Fitters reach the harness at a foundry robot's elbow joint through a 184 mm round opening in the upper arm, which this piece shuts. Around the opening is a flat face out to 218 mm diameter, with six M5 threads evenly spaced on a 199 mm circle and a rubber gasket that is 1.6 mm thick when pressed. It carries no load but the screws' pull, swings with the arm, and meets dust and splash; 200 are needed a year.

Nothing inside pushes on the lid, so a flat disc is enough. I cut it by laser from 5052 aluminium sheet, which is light on a moving arm and needs no tool, then deburr and paint it.

The diameter is 214 mm. It covers the opening by 15 mm all round and stays 2 mm inside the edge of the arm's face, so it does not overhang and catch.

The thickness is 3 mm. The six screws are 99.5 mm apart in a straight line, and the sheet has to press the gasket between them.

The holes are 5.5 mm for M5, 7.5 mm from the edge. The lid has no front or back and fits in six positions, so it cannot be put on wrongly.

CAD program (OpenSCAD, mm):

```openscad
// Arm lid.

$fn = 96;
eps = 0.01;

// Points on a circle: so many evenly spaced, the first half a step from the first axis.
function polar(d, n) =
    [for (k = [0 : n - 1]) let (a = (k + 0.5) * 360 / n) d / 2 * [cos(a), sin(a)]];

CLEAR_5 = 5.5;
HEAD_LID_D = 214;
THICKNESS = 3;
HEAD_LID_SCREWS = polar(199, 6);

module arm_lid_disc(thickness) {
    difference() {
        cylinder(d = HEAD_LID_D, h = thickness, $fn = 360);
        for (p = HEAD_LID_SCREWS)
            translate([p.x, p.y, -eps])
                cylinder(d = CLEAR_5, h = thickness + 2 * eps);
    }
}

arm_lid_disc(THICKNESS);
```
